- Joins the plus end of one AA cell to the minus end of its neighbour, in the battery well of a toy.
- Datum: the well's floor and end wall, midway between the two cells. Cell axes lie 7.45 mm to each side and 7.3 mm above the floor.
- On the plus side, the cell's shoulder can come within 1.45 mm of the end wall. Its pip stands out at least 1.0 mm.
- On the minus side a coil spring, 4.8 mm outside and 3.8 inside, must be centred and soldered on.
- Current: 0.75 A running, 1 A at most.
- The door closes 14.8 mm above the floor. The floor is 1.8 mm thick with 5 mm free behind it. Both floor and end wall are plastic and may be slotted. Along the end wall runs a groove for each side edge of the plate, 0.44 mm wide at the floor and 26 mm across the pair, with a lip that covers 1 mm of the edge.
- It must stay put when cells are pulled out.
- 200,000 a year.

At 200,000 a year this is a stamping from strip. Brass C260 conducts, forms and solders well, and nickel plating keeps the contact faces clean.

The plate is 0.4 mm thick, 25.9 wide and 14 high, so it stays under the door. A flat plate would have its face 0.4 mm from the wall, and the shortest pip would stop 0.05 mm short of it. So I press a dimple 0.8 mm high on each cell axis. Its top lies 1.2 mm from the wall, which the pip reaches with 0.75 mm in hand. The second dimple is 3.8 mm wide at its foot and centres the spring, so one symmetrical blank serves either way round.

A tab 3.4 mm wide passes through the floor and is folded over by 60° behind it, with an inside radius equal to the thickness. That holds the plate down when a cell is pulled out, and the lips over its side edges keep it from leaning into the well. The 1.5 mm hole in the tab locates the strip in the die.

The model, in FreeCAD:

```python
"""Contact bridge."""

import FreeCAD as App
import Part
from FreeCAD import Vector
import math

CELL_PITCH = 14.9
CELL_Y = 25.5
WELL_FLOOR = 18.2
CONTACT_T = 0.4
CONTACT_H = 14
CONTACT_W = 11
CONTACT_TAB = (3.4, 5.5)
CONTACT_HOLE, TAB_HOLE_Y = 1.5, -3.9  # the hole for the die's pilot
TAB_KNEE, TAB_FOLD = 1.6, 60  # each tab is folded over behind the well's floor; degrees
DIMPLE_D, DIMPLE_H, DIMPLE_Y = 2.2, 0.8, CELL_Y - WELL_FLOOR  # meets the pip of an LR6 cell, 1 high at least, or centres a spring


def pair(*places):
    return [(way * a, b) for a, b in places for way in (1, -1)]


BRIDGE_W = CELL_PITCH + CONTACT_W


def contact_outline(width):
    """A contact's blank, as x, y, corner radius: it stands on y = 0, and its tab points to -y."""
    x, t, r = width / 2, CONTACT_TAB[0] / 2, 0.5
    return [(x, 0, r), (x, CONTACT_H, 1), (-x, CONTACT_H, 1), (-x, 0, r), (-t, 0, 0.3), (-t, -CONTACT_TAB[1], 1), (t, -CONTACT_TAB[1], 1), (t, 0, 0.3)]


def dimples(width):
    return pair((CELL_PITCH / 2, DIMPLE_Y)) if width == BRIDGE_W else [(0, DIMPLE_Y)]


def rounded_wire(corners):
    """A closed wire through right-angled corners, given as x, y, corner radius."""
    points = [Vector(x, y, 0) for x, y, r in corners]
    arcs = []
    for i, (x, y, r) in enumerate(corners):
        corner = points[i]
        back = (points[i - 1] - corner).normalize()
        ahead = (points[(i + 1) % len(points)] - corner).normalize()
        middle = corner + (back + ahead) * (r * (1 - math.sqrt(0.5)))
        arcs.append((corner + back * r, middle, corner + ahead * r))
    edges = []
    for i, arc in enumerate(arcs):
        edges.append(Part.LineSegment(arcs[i - 1][2], arc[0]).toShape())
        edges.append(Part.Arc(*arc).toShape())
    return Part.Wire(edges)


def contact_blank(width):
    """A contact as stamped, with its tab straight."""
    plate = Part.Face(rounded_wire(contact_outline(width))).extrude(Vector(0, 0, CONTACT_T))
    plate = plate.cut(Part.makeCylinder(CONTACT_HOLE / 2, CONTACT_T + 2, Vector(0, TAB_HOLE_Y, -1)))
    for x, y in dimples(width):
        cone = Part.makeCone(DIMPLE_D / 2 + DIMPLE_H, DIMPLE_D / 2, DIMPLE_H, Vector(x, y, 0))
        plate = plate.fuse(cone.translated(Vector(0, 0, CONTACT_T))).cut(cone)
    return plate


def tab_zone(distance):
    """A box around all of the straight tab that lies further than distance below y = 0."""
    return Part.makeBox(CONTACT_W, CONTACT_TAB[1], CONTACT_T + 2, Vector(-CONTACT_W / 2, -distance - CONTACT_TAB[1], -1))


TAB_AXIS = Vector(0, -TAB_KNEE, 2 * CONTACT_T), Vector(-1, 0, 0)
TAB_BEND = 1.5 * CONTACT_T * math.radians(TAB_FOLD)  # the length that the fold takes
width = BRIDGE_W

blank = contact_blank(width)
plate = blank.cut(tab_zone(TAB_KNEE))
knee = min(plate.Faces, key=lambda f: f.CenterOfMass.y)
fold = knee.revolve(*TAB_AXIS, TAB_FOLD)
tab = blank.common(tab_zone(TAB_KNEE + TAB_BEND))
tab = tab.translated(Vector(0, TAB_BEND, 0)).rotated(*TAB_AXIS, TAB_FOLD)

result = plate.fuse([fold, tab])
Part.show(result)
```
